Design the coupling between a gearmotor shaft and a bought wheel on a small rover. Measure everything outwards from the shaft's shoulder.

The shaft is 8 mm across and 11.5 mm long beyond the shoulder, which is 10 mm across. A flat, 3.5 mm from the axis, runs from 3 mm to the shaft's end.

The wheel has a hexagonal recess, 14 mm across flats with 0.2 mm play and 7.5 mm deep. The recess ends at a web 3 mm thick with a 4.5 mm hole, and the web's inner face must sit at 24 mm. An M4 x 12 screw with a 0.8 mm washer holds the wheel from outside. The tyre's middle is at 44 mm.

Peak torque is 1.25 N m in both directions, and a knock puts 80 N across the tyre. Wheels come off for service. Quantity: 480 a year.

Everything here is round except the hexagon, so the hub is turned from 6061-T6 bar and the hexagon is milled on its end. At 17 mm diameter the body just holds the hexagon's 16.2 mm corners.

The hub is 24 mm long, from the shoulder to the wheel's web. The hexagon is 8 mm long for a 7.5 mm recess, so the wheel seats on the web and not on the step behind.

The bore is reamed to 8 mm for 12.5 mm, which takes the whole shaft with 1 mm to spare. An M4 set screw at 7 mm lands in the middle of the flat. From the other end an M4 thread runs through to the bore, and the wheel screw engages 8.2 mm of it.

The 80 N knock bends the hexagon's root with 80 x 28 = 2240 N mm, about 8 MPa, so aluminium is ample.

CAD program (build123d, mm):

```python
"""Hub."""

import math
from build123d import *

LEAD_IN = 0.5
SHAFT_D = 8
HUB_D, HUB_L = 17, 24
HEX_AF, HEX_L = 14, 8  # 14 mm hobby wheel hexagon
HUB_BORE_L, HUB_DRILL_L = 12.5, 13.5
SET_SCREW_Z = 7
CUT = Mode.SUBTRACT


def outline(points):
    """A closed polygon, as a face whose normal points up."""
    area = sum(a[0] * b[1] - b[0] * a[1] for a, b in zip(points, [*points[1:], points[0]]))
    return Face(Wire.make_polygon(points if area > 0 else points[::-1]))


def turned(*points):
    """A solid of revolution about z through (radius, z)."""
    return Solid.revolve(Plane.XZ * outline(points), 360, Axis.Z)


def drill_tip(d):
    return d / 2 / math.tan(math.radians(70))


r, bore = HUB_D / 2, SHAFT_D / 2
pilot = bore - 0.1
with BuildPart() as part:
    add(turned((bore + LEAD_IN, 0), (r - LEAD_IN, 0), (r, LEAD_IN), (r, HUB_L - 2), (r - 2, HUB_L), (2.3, HUB_L), (2, HUB_L - 0.3),
               (2, HUB_DRILL_L + drill_tip(2 * pilot - 4)), (pilot, HUB_DRILL_L), (pilot, HUB_BORE_L), (bore, HUB_BORE_L), (bore, LEAD_IN)))
    with BuildSketch(Plane.XY.offset(HUB_L - HEX_L)):
        Circle(HUB_D)
        RegularPolygon(HEX_AF / 2, 6, major_radius=False, mode=CUT)
    extrude(amount=HEX_L, mode=CUT)
    with BuildSketch(Plane.YZ):
        with Locations((0, SET_SCREW_Z)):
            Circle(2)
    extrude(amount=r, mode=CUT)

result = part.part
```
